Under the steel lid plate of a refrigerated centrifuge, insulation must keep the chamber's cold from reaching the plate and wetting it with condensation. The chamber goes down to −10 °C in a 23 °C room, and no more than 20 W may leak in through the insulated area. All on the rotor's axis, a 60 mm viewing pane, which will be cut to the insulation's thickness, sits in the middle; a gasket lip touches the plate from 442 mm diameter outward, a 2 mm plastic liner closes over underside and edge inside that lip, and the rotor's buckets, as they swing, rise to 16 mm below the plate. Yearly need: 3,000.

The liner takes all wiping and knocks, so the insulation can be plain foam sheet, cut with a steel-rule die and bonded to the plate.

Thickness follows from the heat leak. With a conductivity of about 0.035 W/(m·K), 0.136 m² of foam and 33 K across it, 8 mm lets through 0.035 × 0.136 × 33 / 0.008 = 19.6 W, just inside the 20 W; the liner and the air on both sides, left out here, lower it further. With the 2 mm liner below, 6 mm stays free above the swinging buckets.

The foam alone doesn't keep the plate dry, though. It resists the heat with 0.008 / 0.035 = 0.23 m²·K/W, the still air on the plate's top with only about 0.125, so the plate settles near 23 − 33 × 0.125 / 0.355 = 11 °C, and colder still under the lid's skin. Room air at 60% humidity condenses below 15 °C. Foam of 12 mm, just 2 mm from the buckets with its liner, would only bring 14 °C. The plate therefore needs a 20 W heating foil on its top, with a thermostat that holds it at 18 °C; the foam then lets through 0.035 × 0.136 × 28 / 0.008 = 16.7 W, which the foil can supply.

The disc is 420 mm across. That leaves 11 mm to the gasket's lip all round, enough for the liner's edge and its sealant. The 61 mm hole gives the pane 0.5 mm a side, so foam and pane can be laid in without forcing.

CAD program (CadQuery, mm):

```python
"""Lid foam."""

import cadquery as cq

LID_FOAM = 8
FOAM_D = 420
PANE_D = 60

result = (
    cq.Workplane("XY")
    .circle(FOAM_D / 2)
    .circle((PANE_D + 1) / 2)
    .extrude(LID_FOAM)
)
```
